A reference detector hangs over a water basin on an arm, and the arm's ball head needs a foothold on the basin's rim. It must go on and come off by hand, anywhere along the wall.

The wall is cast acrylic sheet, nominally 10 mm, which may be up to 11.4 mm thick. Its top edge is square. The ball head has a 14 mm base and a 1/4-20 UNC stud, 6 mm long, pointing down. For tightening we use a stock star knob with an M4 x 12 polyamide screw, reached from outside the basin. The arm, stretched out over the water, tips the clamp with about 0.4 N m.

Nothing may be magnetic, and splashes are normal. One per product, 40 products a year.

The part is a saddle that sits on the rim, so the wall's top edge carries the weight. The knob takes the tipping: 400 N mm over the 4.5 mm down to the inner cheek's lowest contact, or about 90 N.

The slot is 11.6 mm wide, which takes even the thickest sheet, and 12 mm deep. Its mouth is chamfered by 1 mm to find the rim. The knob's M4 thread goes through the outer cheek, 6.5 mm below the rim, and presses the inner cheek against the wall.

Above the slot remain 7 mm, threaded 1/4-20 right through. The 6 mm stud therefore ends 1 mm short of the acrylic.

The body is 25 mm round bar, 19 mm high, which leaves cheeks of 6.7 mm at the middle and no corners to catch leads. The slot and holes are milled. Aluminium 6061-T6, anodised black, is non-magnetic and stands the splashes.

The model, in CadQuery:

```python
"""Rim clamp."""

import cadquery as cq

TANK_H = 345
WALL = 10
WALL_OVER = 1.6
JAW, JAW_MOUTH = WALL + WALL_OVER, 1
CLAMP_D = 25
CLAMP_Z = (333, 352)
CLAMP_SCREW_Z = 338.5
STUD = 6.35

height = CLAMP_Z[1] - CLAMP_Z[0]
jaw_h = TANK_H - CLAMP_Z[0]

jaw = (
    cq.Workplane("YZ")
    .polyline([
        (-JAW / 2 - JAW_MOUTH, 0),
        (JAW / 2 + JAW_MOUTH, 0),
        (JAW / 2, JAW_MOUTH),
        (JAW / 2, jaw_h),
        (-JAW / 2, jaw_h),
        (-JAW / 2, JAW_MOUTH),
    ])
    .close()
    .extrude(CLAMP_D, both=True)
)

screw_hole = (
    cq.Workplane("XZ", origin=(0, 0, CLAMP_SCREW_Z - CLAMP_Z[0]))
    .circle(4 / 2)
    .extrude(-CLAMP_D)
)

clamp = (
    cq.Workplane("XY")
    .circle(CLAMP_D / 2)
    .extrude(height)
    .faces(">Z")
    .edges()
    .chamfer(1)
    .cut(jaw)
    .cut(screw_hole)
    .faces(">Z")
    .workplane(origin=(0, 0, height))
    .hole(STUD)
)

result = clamp
```
